Please design the front wall of an insulated steel ice chest for patios. It is what buyers see first, and it should read as joined timber furniture in black, not as a tin box.

Datum: the wall's lower edge, at its middle. The corner posts stand 665 mm apart, with weld laps reaching 13 mm in from each side; the laps' front faces lie 5.6 mm behind the posts' faces. A floor flange rises 11 mm behind the wall. The top moulding sits 266 mm up, with a 1 mm radius in its fold and a flange hanging 12 mm behind the wall. A flat name plate, 92 x 24 mm, is glued on, centred 272 mm left and 22 mm up.

Behind is foam, which must stay 20 mm thick. The liner's back is 24 mm behind the wall's outer face at the top and falls away lower down. It stands in the rain. 20,000 a year.

Flat sheet this size would look like exactly the tin box we're told to avoid, so the face gets a pressed panel. The wall is 0.6 mm DC01, blanked, embossed and trimmed, then welded in and powder coated. It measures 663 x 265 mm: 1 mm clear of each post's fold and of the moulding's.

The panel is an arch 582 mm wide, sunk in two steps of 1.2 mm, with eleven grooves at 50 mm pitch that divide it into twelve planks. The grooves go 1 mm deeper, so the relief is 3.4 mm in all and the foam keeps its 20 mm.

All flanks slope at 35 degrees to the sheet. That lengthens the metal there by about a fifth, which this steel takes in one stroke.

The borders stay flat: 40 mm at each side for the spot welds, and 36 mm at the foot, which holds the name plate. The arch's crown stops 6 mm below the moulding's flange.

The part in CadQuery (millimetres):

```python
"""Front wall, drawn lying on its back: y runs up from the middle of its lower edge, and z = 0 is its outer face."""

from math import radians, sqrt, tan
import cadquery as cq

LENGTH = 785
POST_H = 266
BEND_R = 1  # inside every fold, except those of the brackets and collars
POST_W = 60
POST_PROUD = 5
WALL_T, SEAM = 0.6, 1
PANEL_W, PANEL_FOOT, PANEL_SPRING, PANEL_CROWN = 582, 36, 223, 248  # heights above the wall's lower edge
PANEL_STEP, PANEL_LEDGE, PANEL_SLOPE, PANEL_R = 1.2, 7, 35, 4
GROOVES, GROOVE_PITCH, GROOVE_W, GROOVE_DEEP = 11, 50, 4, 1
LONG_WALL = LENGTH - 2 * (POST_W + SEAM)
WALL_H = POST_H - BEND_R  # clear of the moulding's fold


def arch(x, foot, spring, crown, r):
    """An arched outline with rounded corners, x to either side of the middle."""
    return (
        cq.Sketch()
        .segment((-x, spring), (-x, foot))
        .segment((x, foot))
        .segment((x, spring))
        .arc((x, spring), (0, crown), (-x, spring))
        .assemble()
        .reset()
        .vertices()
        .fillet(r)
        .reset()
    )


def panel_relief(back):
    """What the press sinks into a long wall, so far behind its face: an arched field in two steps, and plank grooves."""
    grow, run = back * tan(radians(PANEL_SLOPE / 2)), 1 / tan(radians(PANEL_SLOPE))
    relief = []
    for step in (0, 1):
        inset = step * PANEL_LEDGE - grow
        x, foot, spring = PANEL_W / 2 - inset, PANEL_FOOT + inset, PANEL_SPRING - inset
        crown, r = PANEL_CROWN - inset, PANEL_R + grow
        # the floor's outline runs parallel to the rim's, its arch about the same centre
        draw = PANEL_STEP * run
        rise = crown - spring
        arch_r = (x**2 + rise**2) / (2 * rise)
        floor_spring = crown - arch_r + sqrt((arch_r - draw) ** 2 - (x - draw) ** 2)
        rim = arch(x, foot, spring, crown, r)
        floor = arch(x - draw, foot + draw, floor_spring, crown - draw, r - draw)
        relief.append(
            cq.Workplane("XY", origin=(0, 0, -back - step * PANEL_STEP))
            .placeSketch(rim, floor.moved(cq.Location(cq.Vector(0, 0, -PANEL_STEP))))
            .loft(ruled=True)
        )
    for k in range(GROOVES):
        x = (k - (GROOVES - 1) / 2) * GROOVE_PITCH
        low, high = PANEL_FOOT + 2 * PANEL_LEDGE, PANEL_CROWN - 2 * PANEL_LEDGE - (PANEL_CROWN - PANEL_SPRING) * (2 * x / PANEL_W) ** 2
        width = GROOVE_W + 2 * grow
        floor_width = width - 2 * GROOVE_DEEP * run
        relief.append(
            cq.Workplane("XY", origin=(x, (low + high) / 2, -back - 2 * PANEL_STEP))
            .slot2D(high - low + width, width, 90)
            .workplane(offset=-GROOVE_DEEP)
            .slot2D(high - low + floor_width, floor_width, 90)
            .loft(ruled=True)
        )
    return relief


def long_wall_form(back, thick):
    """A slab whose face is the embossed wall's, set back by so much."""
    form = cq.Workplane("XY", origin=(0, 0, -back - thick)).box(
        LONG_WALL, WALL_H, thick, centered=(True, False, False)
    )
    for sunk in panel_relief(back):
        form = form.cut(sunk)
    return form


result = long_wall_form(0, POST_PROUD).cut(long_wall_form(WALL_T, POST_PROUD))
```
